- Runs lengthwise under a welding table's 12 mm top and keeps it from sagging.
- Datum: middle of its upper edge, against the top's underside.
- Ends: butt against cross strips whose inner faces are at ±975 mm. A weld runs in the corner between each strip and the top.
- Crossings: four ribs, 6 mm thick and 80 mm deep, centred at ±200 and ±600 mm. Each is slotted from its lower edge, 43 mm deep, to let this one pass.
- Rows of 16 mm tool bores run 50 mm to either side; clamps grip there, so stay within 35 mm of the centre line.
- Load: the whole top bends downward between its legs, with about 39 MPa of tension 80 mm below the plate.
- The crossing ribs are already standing, slots up, on the upturned top when this one is fitted.
- Yearly need: 600.

This rib and the plate bend as one beam, so its lower edge matters most. The four slots therefore open at the upper edge, and 37 mm of steel runs through uninterrupted beneath each. It also drops straight onto the waiting cross ribs.

It is laser-cut from 6 mm S355, 1950 mm long and 80 mm deep, to match the ribs it crosses. The slots are 6.6 mm wide and 43 mm deep. All 0.6 mm of play lies on the outer side, so the inner flank locates the crossing rib exactly. Both flanks are then welded shut, which lets the upper half carry load across the slot. The roots are rounded at R3 to avoid a sharp notch.

The two upper corners are cut off by 10 mm to clear the welds between the end strips and the top.

The part in build123d (millimetres):

```python
"""Long rib. Lies flat; the edge at y = 0 meets the top. Its laps open against the top, so that the lower edge, which is in tension, runs through."""

from build123d import *

TOP_L = 2000
OVERHANG, FRAME_H, APRON_T = 15, 80, 10
FRAME_L = TOP_L - 2 * OVERHANG
INNER_L = FRAME_L - 2 * APRON_T
RIB_T, SNIPE = 6, 10  # ribs, sniped to clear the aprons' welds
LAP_PLAY, LAP_R = 0.6, 3  # half laps with round roots: the inner flank locates, and both flanks are welded shut over their full depth
CROSS_RIBS_X = (-600, -200, 200, 600)
length = INNER_L
laps = CROSS_RIBS_X
lap_edge = 0

with BuildPart() as rib:
    with BuildSketch() as outline:
        Rectangle(length, FRAME_H, align=(Align.CENTER, Align.MAX))
        chamfer(outline.vertices().group_by(Axis.Y)[-1], SNIPE)
        with Locations([(x + (LAP_PLAY if x > 0 else -LAP_PLAY) / 2, lap_edge) for x in laps]):
            RectangleRounded(RIB_T + LAP_PLAY, FRAME_H + 2 * LAP_R, LAP_R, mode=Mode.SUBTRACT)
    extrude(amount=RIB_T / 2, both=True)

result = rib.part
```
